An energy chain brings cables and hoses to a router's moving carriage. Its last link has to be held above the carriage's flat steel roof.

- The link is 120 mm wide and 50 mm high, with its top 110 mm above the roof.
- It is screwed on from above by two M5 screws, 70 mm apart across the chain.
- The chain arrives from the right. Its lines leave the link to the left and must pass freely over the roof.
- Chain and lines, taken as 15 kg, are accelerated at up to 20 m/s² along the travel: 300 N.
- The roof gives 177 mm of width across the chain.
- One per machine, 40 a year.

The link hangs from its top face, so the support has to reach over it and stay open at both ends. An upside-down U does this in one piece: 5 mm S235 sheet, laser-cut, bent twice and welded to the roof by its two edges.

It stands 115 mm high, which puts the underside of its top at the link's 110 mm. The 150 mm outer width leaves 140 mm inside, or 10 mm on each side of the link. The bends have an inside radius of 5 mm, equal to the thickness.

Along the travel it is 175 mm long, and the two legs take the chain's pull edgewise. At the roof that is 300 x 110 = 33,000 N mm on a modulus of 2 x 5 x 175² / 6 = 51,000 mm³, below 1 MPa. Two 5.5 mm holes, 25 mm from the right end, take the link's screws.

The part in build123d (millimetres):

```python
"""Chain hood."""

from types import SimpleNamespace as Sizes
from build123d import *

UP = (0, 0, 1)


def pm(size, middle=0):
    return middle - size, middle + size


def grid(us, vs):
    return [(u, v) for u in us for v in vs]


def at_z(z, points):
    return [(x, y, z) for x, y in points]


CLEAR = {3: 3.4, 4: 4.5, 5: 5.5, 6: 6.6, 8: 9, 10: 11, 12: 13.5, 16: 17.5, 20: 22}
THIN = 15
CARRIAGE_X = -45
TRAY_W = 150
TRAY_T = 3
TRAY_Z = 70
BRIDGE_CHAIN = Sizes(w=120, h=50, side=8, radius=125, run=820, back=865, rise=77, sag=625, tip=150, holes=grid([20], pm(35)))
CHAIN_START_X = 330
CHAIN_Z = TRAY_Z + TRAY_T + BRIDGE_CHAIN.h / 2
CHAIN_END_X = CHAIN_START_X + BRIDGE_CHAIN.run - BRIDGE_CHAIN.back - CARRIAGE_X
CHAIN_END_Z = CHAIN_Z + 2 * BRIDGE_CHAIN.radius + BRIDGE_CHAIN.rise
CARRIAGE_ZS = (-300, 325)
ROOF_TOP = CARRIAGE_ZS[1] + THIN
HOOD_X, HOOD_T = (200, 375), 5
BELOW = (Align.CENTER, Align.CENTER, Align.MAX)


def facing(point, way, along=None):
    """A place whose z points that way."""
    return Plane(point, x_dir=along, z_dir=way).location


def holes(points, face, d, depth):
    """Holes that start at the points, in a face that looks that way."""
    with Locations(*[facing(point, face) for point in points]):
        Cylinder(d / 2, depth, align=BELOW, mode=Mode.SUBTRACT)


def across(axis, limits):
    """The sketch plane at one limit that faces the other; its coordinates are the two other axes, in order."""
    low, high = sorted(limits)
    return {"x": Plane.YZ.offset(low), "y": Plane.XZ.offset(-high), "z": Plane.XY.offset(low)}[axis], high - low


def folded(axis, limits, line, thickness, radius):
    """Sheet that follows a line of left-hand bends, which is its outer face."""
    plane, length = across(axis, limits)
    with BuildSketch(plane) as section:
        with BuildLine():
            FilletPolyline(*line, radius=radius + thickness)
            offset(amount=thickness, side=Side.LEFT)
        make_face()
    extrude(section.sketch, amount=length, dir=plane.z_dir)


def moved(points, by):
    return [(u + by[0], v + by[1]) for u, v in points]


HOOD_H = CHAIN_END_Z + BRIDGE_CHAIN.h / 2 + HOOD_T - ROOF_TOP
HOOD_LINE = [(TRAY_W / 2, 0), (TRAY_W / 2, HOOD_H), (-TRAY_W / 2, HOOD_H), (-TRAY_W / 2, 0)]
HOOD_HOLES = moved(BRIDGE_CHAIN.holes, (CHAIN_END_X, 0))

with BuildPart() as hood:
    folded("x", HOOD_X, HOOD_LINE, HOOD_T, HOOD_T)
    holes(at_z(HOOD_H, HOOD_HOLES), UP, CLEAR[5], HOOD_T)

result = hood.part
```
